Two gripper jaws, each with its own piston, must always stand equally far from the middle. This piece ties them together.

Datum: the pivot axis.
- Two pins of 5.97 mm, their ends chamfered by 0.3 mm, stand on opposite sides, on one straight line through the pivot. Each moves along that line between 16 and 22.35 mm from it.
- The pins reach 3.4 mm past the piece's near face.
- Pivot: a bush of 10 mm outside diameter, 5.5 mm long, pressed in.
- Room: a pocket 5.8 mm deep, 53.4 mm along the pins' line and 25.6 mm across, with two opposite corners cut off by 10.4 × 8.7 mm: the upper right and the lower left, seen from the pins' side with their line level.
- If one jaw is stopped, the other pushes with 177 N along the line. The sideways force on a pin must stay under 220 N, or the jaw guide is overloaded.
- It must be impossible to close the gripper with the piece upside down.
- Greased; 600 a year.

The pins move straight while the piece turns, so each pin needs a groove to slide in. A groove through the pivot could not turn the piece, so the grooves lie to one side of it.

The offset is 14.3 mm. With the jaws open the sideways force is 177 × √(22.35² − 14.3²) / 14.3 = 213 N, inside the 220 N. A smaller offset would raise it.

The piece is 5.6 mm thick, with grooves 6 mm wide and 3.6 mm deep. That clears the pin ends by 0.2 mm and leaves a 2 mm roof. The roof also makes the wrong way up obvious: the piece then stands on the pins and the pocket won't close. The flanks run 1.6 mm past the outer end of the pin travel and at least 3.4 mm past the inner end.

Pins rub on narrow lines, so the material is O1 tool steel, hardened through. The outline is laser-cut from flat stock and the grooves are milled. Faces, flanks and bush seat are ground after hardening.

The part in FreeCAD (millimetres):

```python
"""Synchroniser. z is the pivot axis; the near face, where the pins enter, lies up at z = LINK_T."""

import math
import FreeCAD as App
import Part
from FreeCAD import Vector

LEAD = 0.3  # lead-in on the grooves and the bush seat
STROKE = 6.35  # each jaw
PIN_X = 16
LINK_T, LINK_R = 5.6, 1.6  # bears a whole piston's force when one finger meets the work first
FORK_OFFSET, FORK_W, FORK_DEPTH, FORK_R = 14.3, 6, 3.6, 0.5  # this offset keeps the side force on a pin to 213 N at most
FORK_OVER, FORK_OUTER_WALL, FORK_INNER_WALL = 1.6, 2.2, 1.8  # the flanks run on past both ends of the pin's travel
FORK_ROOT = math.sqrt(PIN_X ** 2 - FORK_OFFSET ** 2) - FORK_OVER
FORK_TIP = math.sqrt((PIN_X + STROKE) ** 2 - FORK_OFFSET ** 2) + FORK_OVER
BUSH_D = 10


def lead_in(shape, place, d, depth, angle=45):
    cone = Part.makeCone(d / 2, d / 2 + depth * math.tan(math.radians(angle)), depth, place - Vector(0, 0, depth))
    return shape.cut(cone)


def hole(shape, place, d, depth, lead=0.0):
    """A hole down from the place, with a lead-in of that depth."""
    shape = shape.cut(Part.makeCylinder(d / 2, depth, place - Vector(0, 0, depth)))
    if lead:
        shape = lead_in(shape, place, d, lead)
    return shape


def link_outline():
    """The synchroniser seen along its pivot; the grooves lie along x."""
    inner, outer = FORK_OFFSET - FORK_W / 2 - FORK_INNER_WALL, FORK_OFFSET + FORK_W / 2 + FORK_OUTER_WALL
    half = [(FORK_TIP, inner), (FORK_TIP, outer), (FORK_ROOT, outer)]
    points = [Vector(x, y, 0) for x, y in half + [(-x, -y) for x, y in half]]
    return Part.Face(Part.makePolygon(points + points[:1]))


def groove(offset):
    """The cutter for one groove, with its lead-in at the near face."""
    w, floor = FORK_W / 2, LINK_T - FORK_DEPTH
    profile = [
        (-w, floor), (w, floor), (w, LINK_T - LEAD),
        (w + LEAD, LINK_T), (-w - LEAD, LINK_T), (-w, LINK_T - LEAD),
    ]
    points = [Vector(-FORK_TIP, offset + y, z) for y, z in profile]
    cutter = Part.Face(Part.makePolygon(points + points[:1])).extrude(Vector(2 * FORK_TIP, 0, 0))
    corners = [e for e in cutter.Edges if e.BoundBox.XLength > FORK_TIP and abs(e.CenterOfMass.z - floor) < 0.01]
    return cutter.makeFillet(FORK_R, corners)


link = link_outline().extrude(Vector(0, 0, LINK_T))
link = link.makeFillet(LINK_R, [e for e in link.Edges if e.BoundBox.ZLength > LINK_T / 2])
for offset in (FORK_OFFSET, -FORK_OFFSET):
    link = link.cut(groove(offset))
link = hole(link, Vector(0, 0, LINK_T), BUSH_D, LINK_T, LEAD)

result = link
Part.show(result)
```
